- Locks one leg of a bicycle lock's shackle to the crossbar.
- Datum: the drive cam's axis; x points to the leg. Heights count from the bed the part slides on.
- Leg: 14 mm bar at x = 64 with a notch facing the cam, 4 deep, from height -0.6 to 5.4. The leg may stand 1.4 mm too high when the lock is closed.
- Steel roof at height 4.6, with a 15 mm hole round the leg. The pull must go into this roof.
- Guide walls 18.4 mm apart, from x = 8 to 37.
- Cam pin: 3.5 mm diameter, 3.2 mm high, on a 4.5 mm radius. It turns from 10° (locked) to 100° (open).
- A second copy, turned half round about the cam's axis, shares the bed and moves at the same time.
- Load: 17.5 kN upward from the leg.
- Damp, salty, greased.
- 100,000 a year, two per lock.

The leg pushes the nose up against the roof, so a flat plate is enough: 42CrMo4, 4 mm thick, blanked, milled, hardened to 53 HRC and coated with zinc flake.

The tip reaches x = 60.5, which is 3.5 mm into the leg. Shear is 17,500 / (12.1 × 4) = 360 MPa. The 18 mm width runs 0.2 mm clear in the guides and spans the 15 mm hole, so the nose also bears on the roof beside it.

The pin gives 5.2 mm of travel, which takes the tip 1.7 mm clear of the leg. It works in a cross slot 3.8 mm wide, open toward the middle. To let both copies pass, the tail is less than half as wide, 8.8 mm, and stays 0.2 mm off the centreline. The shoulder keeps 0.5 mm from the other tail when open.

A 0.8 mm lead-in under the tip, with the 0.6 mm below the bed, picks up a leg that stands 1.4 mm high. Corners are R2 for blanking.

The model, in FreeCAD:

```python
"""Bolt."""

import FreeCAD as App
import Part
from FreeCAD import Vector
from math import cos, radians, sin

BAR_D = 14
LEG_X = 64
NOTCH_DEPTH = 4
PLAY = 0.2
TUBE_PLAY = 0.5
CRANK_R = 4.5
CRANK_ANGLE = 10
CRANK_X, CRANK_Y = CRANK_R * cos(radians(CRANK_ANGLE)), CRANK_R * sin(radians(CRANK_ANGLE))
STROKE = CRANK_X + CRANK_Y
BOLT_T = 4
BOLT_W = 18
BOLT_LEAD = 0.8
SLOT_W = 3.8
HOOK_W = 4
BOLT_TIP_X = LEG_X - BAR_D / 2 + NOTCH_DEPTH - TUBE_PLAY


def prism(points, direction):
    outline = Part.makePolygon(points + points[:1])
    return Part.Face(outline).extrude(direction)


def bolt_blank():
    """Its origin lies on the cam's axis, when locked; its tail passes the other bolt's."""
    tail, side = CRANK_X - SLOT_W / 2 - HOOK_W, BOLT_W / 2
    shoulder = 2 * STROKE - tail + TUBE_PLAY
    corners = [(tail, PLAY), (shoulder, PLAY), (shoulder, -side), (BOLT_TIP_X, -side), (BOLT_TIP_X, side), (tail, side)]
    blank = prism([Vector(x, y, 0) for x, y in corners], Vector(0, 0, BOLT_T))
    upright = [e for e in blank.Edges if e.BoundBox.ZLength > BOLT_T / 2]
    return blank.makeFillet(2, upright)


# the cross slot for the cam's pin
slot_end = CRANK_R + PLAY / 2
left, right = CRANK_X - SLOT_W / 2, CRANK_X + SLOT_W / 2
slot_outline = Part.Wire([
    Part.LineSegment(Vector(left, 0, 0), Vector(right, 0, 0)).toShape(),
    Part.LineSegment(Vector(right, 0, 0), Vector(right, slot_end, 0)).toShape(),
    Part.Arc(
        Vector(right, slot_end, 0),
        Vector(CRANK_X, slot_end + SLOT_W / 2, 0),
        Vector(left, slot_end, 0),
    ).toShape(),
    Part.LineSegment(Vector(left, slot_end, 0), Vector(left, 0, 0)).toShape(),
])
slot = Part.Face(slot_outline).extrude(Vector(0, 0, BOLT_T))

# the lead-in draws the shackle home
lead_in = prism(
    [
        Vector(BOLT_TIP_X + BOLT_LEAD, -BOLT_W, 0),
        Vector(BOLT_TIP_X, -BOLT_W, BOLT_LEAD),
        Vector(BOLT_TIP_X - BOLT_LEAD, -BOLT_W, 0),
        Vector(BOLT_TIP_X, -BOLT_W, -BOLT_LEAD),
    ],
    Vector(0, 2 * BOLT_W, 0),
)

result = bolt_blank().cut(slot).cut(lead_in)
Part.show(result)
```
